- Rear half of a planet carrier in a servo joint. It also carries the motor's rotor bearing. Distances run rearward from the front half's flat back.
- Front half: three M3 threads, 5.8 mm deep, at 16 mm radius, at 60°, 180° and 300°.
- Output bearing, on the front half: 40 mm bore, inner ring 43.4 mm across, its back at 0 mm. This half may touch only that ring of it.
- Planets: 21.7 mm across, at 13.5 mm radius, at 0°, 120° and 240°; with washers and play they need 11.1 mm. Their 5 mm pins end at 13.5 mm.
- Ring gear round them: 46.9 mm bore.
- Carrier bearing: 40 mm bore, 11.7 to 17.7 mm.
- Rotor bearing: 19 mm outside, 13.1 to 18.1 mm. A circlip in front of it sweeps 16.2 mm. The rotor's web starts at 19.7 mm.
- Peak loads: 346 N from each pin, 340 N on the carrier bearing.
- Grease must stay on the gear side.
- 1,500 a year.

Without support here the planet pins would be cantilevers and skew the teeth. So this half takes the pins' far ends in 5.01 mm sockets, whose floors also keep the pins from walking out.

It is turned from 7075-T6 bar. The 39.98 mm journal and the 19.01 mm rotor bearing seat are cut in one holding, so they run true to each other. The mill then clears the planets' room and leaves three posts, 11.1 mm long, that meet the front half. An M3 screw runs through each.

A 17.2 mm lip stops the rotor bearing in front and still clears the circlip. Three M3 threads at 12 mm radius take screws whose heads hold the bearing from behind. Between them, 3 mm hollows save mass and sink the long screws' heads. The disc itself stays closed enough, with its bearings, to keep the grease in.

CAD program (FreeCAD, mm):

```python
"""Rear carrier.

z points forward. The brief's distances start at z = -6.5, the front ends of the posts, and run toward -z.
"""

import FreeCAD as App
import Part
from FreeCAD import Vector
from math import cos, hypot, radians, sin, tan

LEAD_IN = 0.3
PUSH = 0.01  # play of the rotor bearing's outer ring, which slides home with the rotor
SLIP = 0.02
CARRIER_SCREW_CLEARANCE = 3.4
BEARING_SCREW_D = 3
MAIN_WIDTH, MAIN_FRONT = 7, 0.5  # 6808-ZZ
TAIL_BORE = 40  # 6708-ZZ
REAR_OUTSIDE, REAR_WIDTH, REAR_FRONT = 19, 5, -19.6  # 6800-ZZ
MAIN_BACK = MAIN_FRONT - MAIN_WIDTH
REAR_BACK = REAR_FRONT - REAR_WIDTH
GEAR_MODULE, SUN_TEETH, PLANET_TEETH = 0.5, 12, 42
PLANETS = 3
PLANET_R = GEAR_MODULE * (SUN_TEETH + PLANET_TEETH) / 2
FACE = 10
WASHER_T = 0.5
END_PLAY = 0.1
PIN_D = 5
PIN_VENT_D = 3.4
PIN_PLAY = 0.01
CARRIER_D, CARRIER_T, CARRIER_STEP, CARRIER_LIP_D = 43, 4, -17.4, 17.2
POST_IN, POST_SCREW_R, POST_TURN, PLANET_ROOM = 12.5, 16, 180 / PLANETS, 11.8
HOLLOW_IN, HOLLOW_OUT, HOLLOW_SPAN, HOLLOW_CORNER, HOLLOW_TURN = 11, 19, 86, 3, 90
KEEPER_R = 12
KEEPER_TURN = 30
CARRIER_FACE = MAIN_BACK - FACE - 2 * WASHER_T - END_PLAY
CARRIER_BACK = CARRIER_FACE - CARRIER_T
DRILL_POINT, MOUTH = 140, 0.2
# diameter, depth, drill, drilled depth
PIN_SOCKET = (PIN_D + PIN_PLAY, 2.6, 4.8, 3.1)  # its floor keeps a planet pin from walking out

ORIGIN = Vector(0, 0, 0)
Z = Vector(0, 0, 1)


def polar(r, angle, z):
    return Vector(r * cos(radians(angle)), r * sin(radians(angle)), z)


CARRIER_OUTSIDE = [(TAIL_BORE - SLIP, REAR_BACK, LEAD_IN), (TAIL_BORE - SLIP, CARRIER_STEP), (CARRIER_D, CARRIER_STEP), (CARRIER_D, MAIN_BACK)]
CARRIER_BORE = [(REAR_OUTSIDE + PUSH, REAR_BACK, LEAD_IN), (REAR_OUTSIDE + PUSH, REAR_FRONT), (CARRIER_LIP_D, REAR_FRONT), (CARRIER_LIP_D, MAIN_BACK)]


def chamfered(outline):
    """The corners (diameter, z) of a closed turned outline, with its chamfers worked in."""
    corners = []
    for k, (d, z, *chamfer) in enumerate(outline):
        if not chamfer:
            corners.append((d, z))
            continue
        for d2, z2, *_ in (outline[k - 1], outline[(k + 1) % len(outline)]):
            share = chamfer[0] / hypot((d2 - d) / 2, z2 - z)
            corners.append((d + (d2 - d) * share, z + (z2 - z) * share))
    return corners


def turned(outline):
    points = [Vector(d / 2, 0, z) for d, z in chamfered(outline)]
    return Part.Face(Part.makePolygon(points + points[:1])).revolve(ORIGIN, Z, 360)


def sector(inner, outer, span, z, height):
    """Part of a ring, from +x on."""
    whole = Part.makeCylinder(outer, height, Vector(0, 0, z), Z, span)
    return whole.cut(Part.makeCylinder(inner, height, Vector(0, 0, z)))


def blind(d, depth, drill, drilled):
    """A tapped or reamed blind hole down from z = 0, with its mouth and the drill's point."""
    point = drill / 2 / tan(radians(DRILL_POINT / 2))
    return turned([(0, 0), (d + 2 * MOUTH, 0), (d, -MOUTH), (d, -depth), (drill, -depth),
                   (drill, -drilled), (0, -drilled - point)])


def through(d, r, angle):
    return Part.makeCylinder(d / 2, MAIN_BACK - REAR_BACK + 2, polar(r, angle, REAR_BACK - 1))


def planet_room():
    """Room for the planet on +x, open to the outside."""
    a = Vector(PLANET_R, PLANET_ROOM, CARRIER_FACE)
    b = Vector(PLANET_R - PLANET_ROOM, 0, CARRIER_FACE)
    c = Vector(PLANET_R, -PLANET_ROOM, CARRIER_FACE)
    d = Vector(PLANET_R + PLANET_ROOM, -PLANET_ROOM, CARRIER_FACE)
    e = Vector(PLANET_R + PLANET_ROOM, PLANET_ROOM, CARRIER_FACE)
    outline = Part.Wire([Part.Arc(a, b, c).toShape(), Part.makeLine(c, d), Part.makeLine(d, e), Part.makeLine(e, a)])
    return Part.Face(outline).extrude(Vector(0, 0, MAIN_BACK - CARRIER_FACE))


def carrier_hollow():
    depth = CARRIER_BACK - REAR_BACK
    hollow = sector(HOLLOW_IN, HOLLOW_OUT, HOLLOW_SPAN, REAR_BACK, depth)
    corners = [e for e in hollow.Edges if e.BoundBox.ZLength > depth / 2]
    hollow = hollow.makeFillet(HOLLOW_CORNER, corners)
    return hollow.rotated(ORIGIN, Z, -HOLLOW_SPAN / 2)


carrier = turned(CARRIER_OUTSIDE + CARRIER_BORE[::-1])
turns = [k * 360 / PLANETS for k in range(PLANETS)]

carrier = carrier.cut(Part.makeCylinder(POST_IN, MAIN_BACK - CARRIER_FACE, Vector(0, 0, CARRIER_FACE)))
room = planet_room()
for turn in turns:
    carrier = carrier.cut(room.rotated(ORIGIN, Z, turn))
carrier = carrier.removeSplitter()

hollow = carrier_hollow()
for turn in turns:
    carrier = carrier.cut(hollow.rotated(ORIGIN, Z, HOLLOW_TURN + turn))

socket = blind(*PIN_SOCKET)
for turn in turns:
    carrier = carrier.cut(socket.translated(polar(PLANET_R, turn, CARRIER_FACE)))
    carrier = carrier.cut(through(PIN_VENT_D, PLANET_R, turn))
    carrier = carrier.cut(through(BEARING_SCREW_D, KEEPER_R, KEEPER_TURN + turn))
    carrier = carrier.cut(through(CARRIER_SCREW_CLEARANCE, POST_SCREW_R, POST_TURN + turn))

result = carrier.removeSplitter()
Part.show(result)
```
